- Purpose: hold a frameless motor's stator in line with a strain wave reducer, and carry the rotor's rear bearing and the brake. It sits inside the housing of a robot's shoulder joint.
- Datum: the face against the reducer's flange, with depths away from the reducer.
- Reducer: body 127 mm across and 36 mm deep; flange 160 mm across, with twelve M6 screws on 146 mm that run on into the housing.
- Housing: seat at a depth of 6 mm, then a bore of 135 mm.
- Stator: 115 mm across, from 47 to 72 mm deep, with coil heads 6.5 mm longer at each end.
- Bearing: 47 mm outside, 7 mm wide, pushed toward the reducer by a 0.6 mm wave washer.
- Brake: 96 mm across, on a face at 90 mm, with three M4 screws on 84 mm.
- A motor lead 7 mm thick must get out beside the brake.
- Loads: 604 N m through the flange, 5 N m from the stator. Motor heat must reach the housing.
- 200 a year.

Reducer, stator and bearing must share one axis, so their seats must run true to each other. Turning the casing from 6061 bar does that if its second clamping is trued. The seats for reducer and stator open to the front, but the bearing's opens to the rear, so the flange's rim is turned in one clamping with the front seats. The casing is then turned round, gripped lightly from inside its 127.05 mm bore, and that rim set to run true within 0.02 mm before the bearing's seat is bored. Aluminium leads the motor's heat to the housing.

The 127.05 mm bore locates the reducer. Below it, 115.05 mm takes the bonded stator, which rests on a shoulder at 72 mm. The outside is 134 mm round the reducer, so that it passes the housing's bore. It then narrows to 122 mm, which keeps the wall near 3.5 mm and leaves room for cables.

The flange is 6 mm thick and clamped between reducer and housing. Twelve M6 screws at about 9 kN, with a friction of 0.15, hold some 1,180 N m against 604 N m.

The rear floor is 9.5 mm thick. It holds the bearing under a small lip with 0.2 mm of float, so that the wave washer can load it, and takes the brake's M4 threads. The lead leaves through a 9 mm hole, 52.8 mm from the axis, just clear of the brake.

CAD program (CadQuery, mm):

```python
"""Large motor casing."""

import math
import cadquery as cq

flange_d, pcd, gear_screw_clear = 160, 146, 6.6
body, depth, in_z = 127, 36, 43
stator, stack, coil, rim = 115, 25, 6.5, 2.8
casing_d, casing_t = 134, 6
bearing = (35, 47, 7)
brake_d, brake_pcd, brake_screw = 96, 84, 4
lead_d = 7
WAVE_T = 0.6
LEAD_ANGLE = 15  # where the motor's lead leaves the casing's rear face, beside the brake

hub = stack + 6
hub_end = -in_z - hub
stack_z = hub_end + 2
coil_floor = stack_z - coil - 2
casing_end = coil_floor - bearing[2] - 2.5
bearing_top = casing_end + WAVE_T + bearing[2]
lead_r = (brake_d + lead_d + 2) / 2 + 0.3


def slope(degrees):
    return math.tan(math.radians(degrees))


def turned(points, origin=(0, 0, 0)):
    """A piece revolved from its half section, given as (diameter, z)."""
    return (
        cq.Workplane("XZ", origin=origin)
        .polyline([(d / 2, z) for d, z in points])
        .close()
        .revolve(360, (0, 0), (0, 1))
    )


def casing_section():
    outside, lip = bearing[1] + 0.02, bearing_top + 0.2  # the bearing floats under this lip, on its wave washer
    seat, bore, coils = body + 0.05, stator + 0.05, stator - 2 * rim + 2
    step, waist = -depth - 0.5, stator + 7
    return [
        (seat + 1, 0), (seat, -0.5),
        (seat, step), (bore + 1, step), (bore, step - 0.5),
        (bore, stack_z), (coils, stack_z), (coils, coil_floor),
        (bearing[1] - 3, coil_floor), (bearing[1] - 3, lip), (outside, lip),
        (outside, casing_end + 0.3), (outside + 0.6, casing_end),
        (waist - 2, casing_end), (waist, casing_end + 1),
        (waist, -depth - 7), (casing_d, -depth - 2), (casing_d, -casing_t),
        (flange_d - 1, -casing_t), (flange_d, -casing_t + 0.5),
        (flange_d, -0.3), (flange_d - 0.6, 0),
    ]


def make_casing():
    floor = coil_floor - casing_end
    d, deep = lead_d + 2, floor + coil / 2 + 1
    angle = math.radians(LEAD_ANGLE)
    lead = turned(
        [(0, -1), (d, -1), (d, deep - d / 2 * slope(20)), (0, deep)],
        origin=(lead_r * math.cos(angle), lead_r * math.sin(angle), casing_end),
    )  # it ends in the drill's point
    return (
        turned(casing_section())
        .copyWorkplane(cq.Workplane("XY", origin=(0, 0, -casing_t)))
        .polarArray(pcd / 2, 0, 360, 12)
        .circle(gear_screw_clear / 2)
        .cutBlind(casing_t)
        .copyWorkplane(cq.Workplane("XY", origin=(0, 0, casing_end)))
        .polarArray(brake_pcd / 2, 0, 360, 3)
        .circle(brake_screw / 2)
        .cutBlind(floor)
        .cut(lead)
    )


result = make_casing()
```
